Two parallel slide tubes on a horn, each 15 mm outside, stand with their axes 23.8 mm apart. A U-shaped slide runs in both and jams if they come out of parallel. This part ties them together.

Take the point midway between the axes, 28.5 mm from the tubes' open mouths, as datum; the clear gap there is 8.8 mm. The tubes are thin nickel silver, so nothing may dig into them. The part carries no playing load, only the tug of a slide that is drawn askew. It gets sweat and is in sight. One goes into each horn, 600 a year.

A short turned strut with a foot at each end, soldered between the tubes, keeps their distance once the joint is made. It is a little shorter than the gap, so it can't set that distance itself: while I solder, a jig with a close-fitting bar in each tube holds the two parallel, 23.8 mm apart. I turn it from free-cutting brass bar and mill the feet hollow afterwards.

Its length between the hollows is 8.7 mm, so about 0.05 mm is left at each end for solder. The hollows have an 8 mm radius on tubes of 7.5 mm. The foot then touches near its middle first, and the gap opens by only 0.04 mm toward its edges, so its rim can't bite into the thin wall.

The feet are 6 mm across, which gives the solder a decent area. Between them the strut narrows to 3 mm through a small cove at each foot.

CAD program (CadQuery, mm):

```python
"""Second stay."""

from math import cos, radians, sin, tan
import cadquery as cq

WALL = 0.5
TUBE_D = 14
GAP = 0.1

PORT_ANGLE = 40
PORT_FLOOR = 12.4
KNUCKLE_LEAD = 1
KNUCKLE_R = 14
LEG = (PORT_FLOOR + KNUCKLE_LEAD + KNUCKLE_R * tan(radians(PORT_ANGLE / 2))) * sin(radians(PORT_ANGLE))
STAY_FOOT_D = 6
STAY_NECK_D = 3
COPE = 1


def spindle(length):
    """A stay as turned, with a foot at each end."""
    h, foot_r, neck = length / 2, STAY_FOOT_D / 2, STAY_NECK_D / 2
    cove = 0.6
    mid = cove * (1 - cos(radians(45)))
    return (
        cq.Workplane("XZ")
        .moveTo(0, h + COPE)
        .lineTo(foot_r, h + COPE)
        .lineTo(foot_r, h - 0.6)
        .lineTo(neck + cove, h - 0.6)
        .threePointArc((neck + mid, h - 0.6 - mid), (neck, h - 0.6 - cove))
        .lineTo(neck, -h + 0.6 + cove)
        .threePointArc((neck + mid, -h + 0.6 + mid), (neck + cove, -h + 0.6))
        .lineTo(foot_r, -h + 0.6)
        .lineTo(foot_r, -h - COPE)
        .lineTo(0, -h - COPE)
        .close()
        .revolve(360, (0, 0), (0, 1))
    )


def stay(length, r0, r1):
    """Its feet are coped to tubes of radius r0 and r1 that run along x."""
    coped = spindle(length)
    for z, r in ((-length / 2 - r0, r0), (length / 2 + r1, r1)):
        tube = cq.Workplane("YZ").center(0, z).circle(r).extrude(STAY_FOOT_D, both=True)
        coped = coped.cut(tube)
    return coped


# length, radii of the two copes
result = stay(2 * LEG - TUBE_D - 2 * WALL - GAP, 8, 8)
```
